- Barrel of the cylinder that folds a demolition boom; bore 120 mm, stroke 510.9 mm.
- Pressure 21 MPa in work, 27.3 MPa at peak.
- Base end: a cap with an 8 mm long spigot of 119.8 mm and a 140 mm rim is welded on. The weld must carry the full end load.
- Rod end: a gland screws in with M124 × 2 over 30 mm, then seals in the bore over 20 mm, with an O-ring whose groove runs from 39 to 45 mm from the mouth. A 20 mm nose follows it.
- The piston is 45 mm long, with a 20 mm nose toward the base.
- Two weld-on ports have 15.8 mm spigots. They must open beside the noses and never meet the piston's seal, at its middle.
- The gland's seal must not be cut as it goes in.
- 12 a year.

The length is the sum of what lies inside: 8 + 20 + 45 + 510.9 + 20 + 20 + 30 = 653.9 mm. Honed S355 tube, 140 mm outside, suits it, since it welds well and only the ends need turning.

With a 10 mm wall, the hoop stress at the bore at peak is 27.3 × (70² + 60²) / (70² − 60²) = 179 MPa, about half of yield. The gland's thread leaves 8 mm of wall, beyond the seal and so out of the pressure.

The mouth is threaded M124 × 2 and tapers into the bore to lead the gland's seal in. An O-ring needs 15 to 20° to the axis. The taper closes 2 mm a side over 5.5 mm, from 32 to 37.5 mm from the mouth, which gives 20° and ends 1.5 mm ahead of the O-ring's groove. Over only 3 mm it would stand at 34° and could cut the seal. The base end has a 1.5 mm root face and a bevel out to the rim, so that the weld fills the whole wall.

The 16 mm port holes stand 22 mm from the base and 60 mm from the mouth, each beside a nose. The piston's seal stays clear of both in work, but it crosses the one near the mouth as the piston goes in, and a sharp edge there could cut it. That hole's inner edge is therefore rounded to 1 mm, and it is polished before the piston goes in.

The model, in CadQuery:

```python
"""Fold tube."""

import math
import cadquery as cq

BORE, OUTER, PISTON, NOSE, LAND, THREAD = 120, 140, 45, 20, 20, 30
PORT_HOLE = 16
ROOT_FACE = 1.5
BEVEL_SLOPE = 0.6
CAP_SPIGOT = 8
GLAND_STEP = 4
SEAL_TAPER = 5.5  # leads the gland's O-ring into the bore at 20°
PORT_ROUND = 1  # on the inner edge that the piston's seal crosses as it goes in; polished
BOOM_2_SPAN = (-87, 3)
BOOM_1 = 1405
FOLD_BASE = (198, -188)
FOLD_EYE = (185, -315)


def polar(point, radius, angle):
    return (point[0] + radius * math.cos(math.radians(angle)), point[1] + radius * math.sin(math.radians(angle)))


def shifted(origin, angle, point):
    """A point of a link that lies at origin, turned by angle."""
    return polar(polar(origin, point[0], angle), point[1], angle + 90)


def fold_eye(bend):
    return shifted((BOOM_1, 0), bend, FOLD_EYE)


def lengths(base, end, span):
    return sorted(round(math.dist(base, end(angle)), 1) for angle in span)


shortest, longest = lengths(FOLD_BASE, fold_eye, BOOM_2_SPAN)
stroke = round(longest - shortest, 1)
tube = CAP_SPIGOT + 2 * NOSE + PISTON + stroke + LAND + THREAD
ports = (CAP_SPIGOT + NOSE - 6, tube - THREAD - LAND - NOSE / 2)

r, out, top = BORE / 2, OUTER / 2, tube
mouth = r + GLAND_STEP / 2

# Radius of the root face, and length of the bevel, on both tube and cap.
root = r + ROOT_FACE
bevel = round(BEVEL_SLOPE * (out - root), 1)

# the profile stands opposite the ports, so that its seam doesn't cross the edge to be rounded
profile = [
    (r, 0),
    (root, 0),
    (out, bevel),
    (out, top),
    (mouth, top),
    (mouth, top - THREAD - 2),
    (r, top - THREAD - 2 - SEAL_TAPER),
]
body = (
    cq.Workplane("XZ")
    .polyline([(-x, z) for x, z in profile])
    .close()
    .revolve(360, (0, 0, 0), (0, 1, 0))
)

holes = cq.Workplane("YZ").pushPoints([(0, z) for z in ports]).circle(PORT_HOLE / 2).extrude(out + 1)

result = (
    body.cut(holes)
    .edges(cq.selectors.NearestToPointSelector((r, 0, ports[1])))
    .fillet(PORT_ROUND)
)
```
